When a quadcopter's front left arm is folded for transport, this bracket on the frame's side steadies it. The datum is the wall's outer face at mid-height, where two M5 threads sit 18 mm above and below. In the bracket's middle plane the arm's tube, 50 mm in diameter, has its axis 116.4 mm out from the wall and 149.3 mm down. Towards the rear the tube drops by 16° and closes on the wall by 2°. It arrives from outside, moving inwards and up at 12°, and two rubber buttons, 8 mm across and 2.2 mm high, must keep it from falling out again while letting a hand pull it free. The arm weighs 6.3 kg. The wall's face is 70 mm high. It rides in a van and gets wet; 100 are needed a year.

The jaw leans in two directions, and 100 a year won't pay for a mould, so I sinter it from PA12, lying on its side.

The jaw is a 72 mm round with a bore that fits the tube, which leaves 11 mm of wall. Its mouth is 50.6 mm wide and faces the way the tube arrives, with lips that reach 17 mm past the tube's axis. The buttons sit 11 mm past the axis in pockets 1 mm deep. They stand 1.2 mm proud on each side, so the gap is 48.2 mm and the tube squeezes each by 0.9 mm before it drops in behind them.

A web 14 mm thick, with 4 mm rims that bring it to 20, joins jaw and wall. If the bracket held the arm's whole weight, 62 N × 116 mm = 7.2 N·m would pull less than 200 N on the upper screw. Both screw heads seat 8 mm from the wall, in 10 mm holes open to a long key.

The part in build123d (millimetres):

```python
"""Lower bracket left."""

import math
from functools import cache
from build123d import *

MOTOR_X, MOTOR_Y, ARM_Z, ARM_ANGLE = 763, 769, 670, 54.5
HINGE_BACK = 648
ROLL = {1: -20, -1: 11}  # of the fold pin about the arm: front arms sink as they fold, rear arms rise
FOLD = {1: 126, -1: 130}
WALL_H = 64
FRAME_Y = 177
WALL_SCREW_Z = 18  # above and below the arms' plane
BRACKET_X, BRACKET_T, BRACKET_R, JAW, PAD_OFF, PAD_SEAT = {1: -80, -1: 92}, 20, 36, 17, 11, 26.3
TUBE_D = 50
PIN_Y = 45
CLEAR = {3: 3.4, 4: 4.5, 5: 5.5, 6: 6.6, 8: 8.4}
UP, DOWN = (Align.CENTER, Align.CENTER, Align.MIN), (Align.CENTER, Align.CENTER, Align.MAX)
CUT, COMMON = Mode.SUBTRACT, Mode.INTERSECT


def sin(angle):
    return math.sin(math.radians(angle))


def cos(angle):
    return math.cos(math.radians(angle))


def arm_place(i, j):
    """Coordinates at that corner's motor, with x outward along the open arm."""
    return Location((i * MOTOR_X, j * MOTOR_Y, ARM_Z), (0, 0, math.degrees(math.atan2(j * sin(ARM_ANGLE), i * cos(ARM_ANGLE)))))


def hinge_roll(i, j):
    return ROLL[i] if i == j else 180 - ROLL[i]


def hinge_place(i, j):
    return arm_place(i, j) * Pos(-HINGE_BACK, 0, 0) * Rot(hinge_roll(i, j), 0, 0)


def outline(*corners):
    """A closed sketch through corners (x, y) or (x, y, radius)."""
    with BuildSketch() as sketch:
        with BuildLine():
            Polyline([c[:2] for c in corners], close=True)
        make_face()
        for x, y, radius in (c for c in corners if len(c) > 2):
            fillet(sketch.vertices().sort_by_distance((x, y, 0))[0], radius)
    return sketch.sketch


def hole(d, depth):
    Cylinder(d / 2, depth, align=DOWN, mode=CUT)


def folded_place(i, j):
    """The hinge's frame as it goes with the folded arm."""
    return hinge_place(i, j) * Pos(0, PIN_Y, 0) * Rot(0, 0, FOLD[i]) * Pos(0, -PIN_Y, 0)


def bracket_place(i, j):
    return Pos(BRACKET_X[i], j * FRAME_Y, ARM_Z)


def in_bracket(i, j, y=0, z=0):
    """The frame in the bracket's middle plane that lies so far beside the folded arm's axis."""
    start = bracket_place(i, j).inverse() * folded_place(i, j) * Pos(0, y, z)
    return start * Pos(-start.position.X / start.x_axis.direction.X, 0, 0)


def pad_places(i, j):
    return [in_bracket(i, j, -PAD_OFF, k * PAD_SEAT) * Rot(90 - 90 * k, 0, 0) for k in (1, -1)]


def stow_bracket(i):
    """The left bracket for the front (1) or rear (-1) arm: a web on the frame's wall and a jaw that leans with the folded tube."""
    seat, foot = in_bracket(i, 1), WALL_H / 2 + 2
    y, z = seat.position.Y, seat.position.Z
    if i > 0:
        web = [(0, foot), (0, -foot), (y - 34, z - 8), (y + 2, z + 20), (13, foot)]
    else:
        web = [(0, -foot), (13, -foot), (26, 10), (y - 6, z - 20), (y - 22, z + 27), (0, foot)]
    with BuildPart() as bracket:
        with Locations(seat):
            Cylinder(BRACKET_R, 4 * BRACKET_T, rotation=(0, 90, 0))
        Box(BRACKET_T, 600, 600, mode=COMMON)
        extrude(Plane.YZ * outline(*web), BRACKET_T / 2, both=True)
        with BuildSketch(Plane.YZ.offset(BRACKET_T / 2), Plane.YZ.offset(3 - BRACKET_T / 2)):  # a rim round each face of the web
            offset(outline(*web), -4, kind=Kind.INTERSECTION)
            with Locations((y, z)):
                Circle(BRACKET_R + 4, mode=CUT)
        extrude(amount=-3, mode=CUT)
        with Locations(seat):
            Cylinder(TUBE_D / 2 + 0.02, 200, rotation=(0, 90, 0), mode=CUT)
            Box(200, 60, TUBE_D + 0.6, align=(Align.CENTER, Align.MAX, Align.CENTER), mode=CUT)
        with Locations(seat * Pos(0, -JAW, 0)):
            Box(200, 60, 2 * BRACKET_R + 10, align=(Align.CENTER, Align.MAX, Align.CENTER), mode=CUT)
        with Locations(pad_places(i, 1)):
            hole(8.4, 2)
        with Locations([Location((0, 8, k * WALL_SCREW_Z), (-90, 0, 0)) for k in (1, -1)]):
            hole(CLEAR[5], 8)
            Cylinder(5, 70, align=UP, mode=CUT)
    return bracket.part


@cache
def make_lower_bracket_left():
    return stow_bracket(1)


result = make_lower_bracket_left()
```
